The rear end of a small air cylinder needs a closure that comes out for service. It drops into a 17 mm seat from behind. Measured from the body's rear face, a 17 × 1 retaining ring holds it at 3.0 mm, and a shoulder where the bore narrows to 16 mm stops it at 6.7 mm. Lead-ins for the O-ring, 20° a side and 0.9 mm long, widen the seat at the rear face and again from 3.1 to 4.0 mm, just past the ring's groove.

It carries a 14 × 1.5 mm O-ring, which should be squeezed about 20% in the seat. Air at up to 0.7 MPa pushes it back onto the ring with 159 N. At each closing stroke a urethane bumper, 8 mm across, lands on its front face with up to 120 N. Volume is 4,000 a year.

It is a solid disc, turned from 6061-T6 bar and anodised. Steel would add mass without need, since 159 N spread over a disc this thick is a light load.

The diameter is 16.9, a gap of 0.05 a side in the full 17 seat. Air presses the O-ring against its groove's rear wall, 3.8 from the body's rear face, where the lead-in widens the gap to 0.05 + 0.2 × tan 20° = 0.12. At 0.7 MPa the O-ring bridges that too. The groove is 2 wide with a 14.6 root. The ring then has (17 − 14.6)/2 = 1.2 mm of height for its 1.5 cord, a squeeze of 20%, and is stretched 4%, so it stays in place during fitting.

Lands of 0.8 on each side of the groove make the length 3.6, which leaves 0.1 of play between retaining ring and shoulder. The groove lies in the middle and both faces are flat, so the cap fits either way round. Its rims have 0.2 chamfers.

CAD program (FreeCAD, mm):

```python
"""Cap, along z from its rear face, which lies 3.0 in from the body's rear face."""

import FreeCAD as App
import Part
from FreeCAD import Vector

RECESS_D = 17
GLAND_W = 2
CAP_GLAND_D = 14.6
CAP_D, CAP_L, CAP_EDGE = 16.9, 3.6, 0.2

cap = Part.makeCylinder(CAP_D / 2, CAP_L)
cap = cap.makeChamfer(CAP_EDGE, [e for e in cap.Edges if isinstance(e.Curve, Part.Circle)])

gland_base = Vector(0, 0, CAP_L / 2 - GLAND_W / 2)
gland = Part.makeCylinder(RECESS_D / 2, GLAND_W, gland_base).cut(
    Part.makeCylinder(CAP_GLAND_D / 2, GLAND_W, gland_base)
)
cap = cap.cut(gland)

result = cap
Part.show(result)
```
